The left outer leg of a pallet-carrying robot needs an outer wall that closes its front, side and rear and helps to carry 500 kg on the leg. Measured from the robot's centre line, mid-length and the floor, it stands between a floor plate whose top is at 38 and a deck whose underside is at 144; both reach 600 out and 725 to either end, with corners of radius 100, and the leg's inner face is 324 out. Laser scanners at 532 out and 657 to each end must see at a height of 64: from 550 outwards along the side, from 450 out at the front and from 336 out at the rear. A light strip 1,030 x 10, centred 105 high, lies flush in the side, with a bar welded behind it. We need 400 a year, for indoor halls.

One strip of 5 mm S235, 106 high, runs round all three sides, so neither corner has a weld. It is laser-cut flat with its openings, then rolled at two places to an outside radius of 100, and welded to deck and floor. That needs no press tool.

The scanners look out through notches that are open at the bottom and 78 high at their top, 14 above the scan plane. A web 66 high remains above them. Their inner corners have a radius of 8, because a sharp corner there would start a crack. The rear notch begins at 336 and the front one at 450, so this skirt has a front and a rear and can't be turned round.

The light's slot leaves 62 below it and 34 above. The bar behind it joins these two again into one web.

The part in CadQuery (millimetres):

```python
"""Left skirt."""

import cadquery as cq

END, SIDE, CORNER_R = 725, 600, 100
DECK_Z, DECK_T = 150, 6
FLOOR_Z = 30
FLOOR_T = 8
WALL_Z0, WALL_Z1 = FLOOR_Z + FLOOR_T, DECK_Z - DECK_T
SLOT_X, WALL_T, SKIRT_T = 324, 12, 5
LEG_X0, LEG_X1 = SLOT_X + WALL_T, SIDE - SKIRT_T
NOTCH_X, NOTCH_Z, NOTCH_R = 450, 78, 8  # the safety scanners look out here
NOTCH_Y, REAR_NOTCH_X = 550, LEG_X0
LIGHT_L, LIGHT_H, LIGHT_Z = 1030, 10, 105


def rounded_block(x1, y1, r):
    """A block from the slot out to x1 and to y1 on both sides, its outer corners rounded."""
    return (
        cq.Workplane("XY", origin=(SLOT_X, 0, WALL_Z0))
        .box(x1 - SLOT_X, 2 * y1, WALL_Z1 - WALL_Z0, centered=(False, True, False))
        .edges("|Z and >X")
        .fillet(r)
    )


def make_skirt():
    """The right leg's skirt, its front toward -y; the last line mirrors it to the left.
    The rear notch runs up to the leg's inner wall, 12 thick, so that the scanner looks along the robot's rear."""
    x, y, notches = SIDE - SKIRT_T / 2, END - SKIRT_T / 2, ((NOTCH_X, -1), (REAR_NOTCH_X, 1))
    skirt = rounded_block(SIDE, END, CORNER_R).cut(rounded_block(LEG_X1, END - SKIRT_T, CORNER_R - SKIRT_T))

    for start, s in notches:
        notch = cq.Workplane("XY", origin=(start, s * (NOTCH_Y + END) / 2, WALL_Z0)).box(
            SIDE - start, END - NOTCH_Y, NOTCH_Z - WALL_Z0, centered=(False, True, False)
        )
        skirt = skirt.cut(notch)
    corners = [p for start, s in notches for p in ((start, s * y, NOTCH_Z), (x, s * NOTCH_Y, NOTCH_Z))]
    edges = [skirt.edges(cq.selectors.NearestToPointSelector(p)).val() for p in corners]
    skirt = skirt.newObject(edges).fillet(NOTCH_R)

    light = cq.Workplane("YZ", origin=(LEG_X1, 0, LIGHT_Z)).slot2D(LIGHT_L, LIGHT_H).extrude(SKIRT_T)
    return skirt.cut(light)


result = make_skirt().mirror("YZ")
```
